The sprayer's front bumper is a bent steel tube, 44.45 mm outside with a 3 mm wall, cut square at both ends. Each end needs a closure, 100 a year in all.

Take the tube's centre at its end face as datum. The closure may stand out 10 mm at most, because the bar is the widest thing on the machine. It carries no working load, but branches drag across it, and it must leave no raw tube edge to catch them. The bar is painted after the ends are closed. Air trapped inside would blow through the last weld as it's made, so give it a way out.

A flat disc welded over the end is the smallest closure that does this. It is laser cut from 3.04 mm mild steel, the same family as the tube, so it welds readily and takes the same paint.

At 41.45 mm across it is 3 mm smaller than the tube. It rests on half of the 3 mm wall and leaves a 1.5 mm step all round, which the weld fills to a rounded edge. A full-size disc would put the bead outside the tube, where branches catch.

A 4 mm hole, 11.2 mm off centre, lets hot air escape while the second end is welded. It lies well inside the 38.45 mm bore, clear of the bead. Left open, it would let in rain and spray that can't drain, because the bar's ends stand 45 mm higher than its middle: the tube would rust from inside, and could split in frost. So once the bar has cooled, the hole in each cap is closed with a spot of weld, before painting. The model shows the cap as it is cut, with the hole open. The cap stands out only its own thickness, and the spot of weld about 1 mm more: some 4 mm of the 10 mm allowed.

The model, in FreeCAD:

```python
"""Bar cap."""

import FreeCAD as App
import Part
from FreeCAD import Vector

SHEET = 3.04
BAR_D = 44.45

d = BAR_D

plate = Part.makeCylinder((d - 3) / 2, SHEET)
vent = Part.makeCylinder(4 / 2, SHEET + 2, Vector(0, 11 - d / 2, -1))

result = plate.cut(vent)  # the vent is welded shut once the bar has cooled
Part.show(result)
```
